We need the link that lets a robot's left drive wheel follow the floor. Datum: the axle's axis at the gearbox's face; x forward, y down, z outward.

The gearbox, 42 mm across, sits behind z 0. It has a 25 mm boss 2.5 mm high and four M4 threads on a 32 mm circle. Outside sits a bearing housing with a 48 mm pilot and four M5 screws on a 60 mm circle. The link turns 4.3 degrees either way about x 120, y 29, on two flanged bushes of 18 mm outside diameter, 12 mm long.

A 21 mm coil spring presses down at x −60, z −4 with 29 N, round an 8 mm vertical guide pin; rubber stops sit there too. Worst case, the tyre carries 172 N. Motor torque peaks at 5 N m. Keep between z −21 and 13, and no further back than x −85. Dry indoor use, 300 a year.

Gearbox, bearing housing and pivot must stay in line, so one piece carries all three seats. It is milled from 24 mm thick 6061-T6 in three set-ups; 300 a year would not repay a casting tool.

A 72 mm head holds the drive. The gearbox enters a 44 mm pocket up to a 5 mm web, and its boss centres in a 25.03 mm bore. On the other face a recess 48 mm across and 3 mm deep centres the housing. The M5 threads are 14 mm deep.

The head tapers to a 30 mm eye for the bushes. Behind the head a tail 10 mm high takes the spring. With 172 N on the tyre the tail sees 172 x 120 / 180 = 115 N. Its root, 24 mm away, carries 115 x 24 / 400 = 7 MPa. The guide passes a 15 x 10 mm slot, long fore and aft, because the tail shifts that way as it swings.

CAD program (CadQuery, mm):

```python
"""Left swing arm."""

import math
import cadquery as cq

SIDES = (1, -1)  # the robot's left, then its right


def oval(fullness, count, start):
    """Points round a unit oval; fullness 2 is a circle, 4 nearly a square."""
    ways = [(math.cos(t), math.sin(t)) for t in (math.radians(start) + math.tau * k / count for k in range(count))]
    return [(c / r, s / r) for c, s in ways for r in [(abs(c) ** fullness + abs(s) ** fullness) ** (1 / fullness)]]


def circle(radius, count, start):
    return [(radius * c, radius * s) for c, s in oval(2, count, start)]


CLEAR = {3: 3.4, 4: 4.5, 5: 5.5, 6: 6.6}  # ISO 273 clearance holes
LEAD_IN = 0.5
MOTOR_BOSS = 25
MOTOR_SCREWS, HOUSING_SCREWS = circle(16, 4, 45), circle(30, 4, 45)
ARM_IN, ARM_OUT, ARM_WEB, ARM_PIVOT, ARM_DROP, ARM_SPRING, ARM_TAIL_T = -16, 8, 5, 120, 29, -60, 10
ARM_EYES = {side: (ARM_PIVOT, side * ARM_DROP) for side in SIDES}
ARM_HEAD_D, ARM_EYE_D, ARM_TAIL, GUIDE_SLOT, GUIDE_AT = 72, 30, 76, (15, 10), ARM_SPRING - 0.5
ARM_MID = (ARM_IN + ARM_OUT) / 2
POCKET_D = 44
PILOT_D = 48
END_THREAD = 14
SLIP = 0.03
BUSH_D = 18
side = 1

eye = ARM_EYES[side]
reach, heading = math.hypot(*eye), math.atan2(eye[1], eye[0])
lean = math.acos((ARM_HEAD_D - ARM_EYE_D) / 2 / reach)


def rim(centre, d, angle):
    """The point at an angle on a circle of diameter d."""
    return (centre[0] + d / 2 * math.cos(angle), centre[1] + d / 2 * math.sin(angle))


head = (0, 0)
root = math.sqrt((ARM_HEAD_D / 2) ** 2 - (ARM_TAIL_T / 2) ** 2)  # where the tail meets the head
arm = (
    cq.Workplane("XY", origin=(0, 0, ARM_OUT))
    .moveTo(-ARM_TAIL, -ARM_TAIL_T / 2)
    .lineTo(-root, -ARM_TAIL_T / 2)
    .threePointArc(rim(head, ARM_HEAD_D, math.radians(-135)), rim(head, ARM_HEAD_D, heading - lean))
    .lineTo(*rim(eye, ARM_EYE_D, heading - lean))
    .threePointArc(rim(eye, ARM_EYE_D, heading), rim(eye, ARM_EYE_D, heading + lean))
    .lineTo(*rim(head, ARM_HEAD_D, heading + lean))
    .threePointArc(rim(head, ARM_HEAD_D, math.radians(135)), (-root, ARM_TAIL_T / 2))
    .lineTo(-ARM_TAIL, ARM_TAIL_T / 2)
    .close()
    .extrude(ARM_IN - ARM_OUT)
)
arm = arm.edges("|Z").edges(">>X[1]").fillet(10)
arm = arm.edges("|Z and <X").fillet(2)

pocket = cq.Workplane("XY", origin=(0, 0, ARM_IN)).circle(POCKET_D / 2).extrude(-ARM_IN)
arm = (
    arm.cut(pocket)  # for the gearbox
    .pushPoints([head])
    .cboreHole(MOTOR_BOSS + SLIP, PILOT_D, ARM_OUT - ARM_WEB)
    .pushPoints(MOTOR_SCREWS)
    .hole(CLEAR[4])
    .pushPoints(HOUSING_SCREWS)
    .hole(5, END_THREAD)
    .pushPoints([eye])
    .hole(BUSH_D)
)
mouths = arm.edges("%CIRCLE").filter(lambda e: e.IsClosed() and e.radius() > 5)
arm = mouths.edges("<Z or >Z").chamfer(LEAD_IN)

# the tail swings past the guide screw
guide = cq.Workplane("XZ").center(GUIDE_AT, ARM_MID).slot2D(*GUIDE_SLOT).extrude(ARM_TAIL_T, both=True)
result = arm.cut(guide)
```
